A steel portal that carries a robot is steadied by tubes running to the workshop wall. Each tube needs a plate that ties it to the masonry.

- One plate serves two cases. Case A is a level 60 x 60 mm tube, cut square. Case B is the same tube rising at 45°, whose end is 60 wide and 85 high.
- The tube is already joined to the plate when the wall is drilled.
- The plate is let into the wall, with its outer face flush.
- M16 masonry anchors are used. A hammer drill needs 40 mm clear round each anchor's axis.
- In case A a crossbeam, 100 mm out from the wall, has its underside 30 mm above the tube's centre.
- Worst load: 17 kN pull along the tube, when the robot runs into its end stop.
- 1,200 a year, indoors.

The drill decides the layout. An anchor above or below the tube would meet the crossbeam or the sloping tube, so the two 18 mm holes lie left and right, 80 mm from the middle. That leaves 50 mm from the tube's side to the anchor's axis. In case A the tube is welded 15 mm above the plate's centre, which puts the anchors 45 mm below the crossbeam.

The plate is 220 x 110 mm. Its height leaves at least 10 mm for the weld above and below either tube end.

Thickness follows from the crash. With the tube 15 mm high, the plate tips on its lower edge and the anchors share 17 × 70/55 = 21.6 kN. At the tube's side the stress is 10,800 × 50 / (110 × 12²/6) = 205 MPa, under the 235 MPa yield of S235, so 12 mm will do. A flat plate with two holes is one laser cut; it is painted with the portal.

The part in FreeCAD (millimetres):

```python
"""Wall plate."""

import FreeCAD as App
import Part
from FreeCAD import Vector

CLEARANCE = {3: 3.4, 4: 4.5, 5: 5.5, 6: 6.6, 8: 9, 10: 11, 12: 13.5, 16: 18}
WALL_PLATE = (220, 110, 12)
WALL_ANCHORS = ((-80, 0), (80, 0))

size = WALL_PLATE
anchors = WALL_ANCHORS
screw = 16

plate = Part.makeBox(*size, Vector(-size[0] / 2, -size[1] / 2, 0))
plate = plate.makeFillet(5, [e for e in plate.Edges if e.BoundBox.ZLength > size[2] / 2])
holes = [Part.makeCylinder(CLEARANCE[screw] / 2, size[2], Vector(x, y, 0)) for x, y in anchors]

result = plate.cut(holes)
Part.show(result)
```
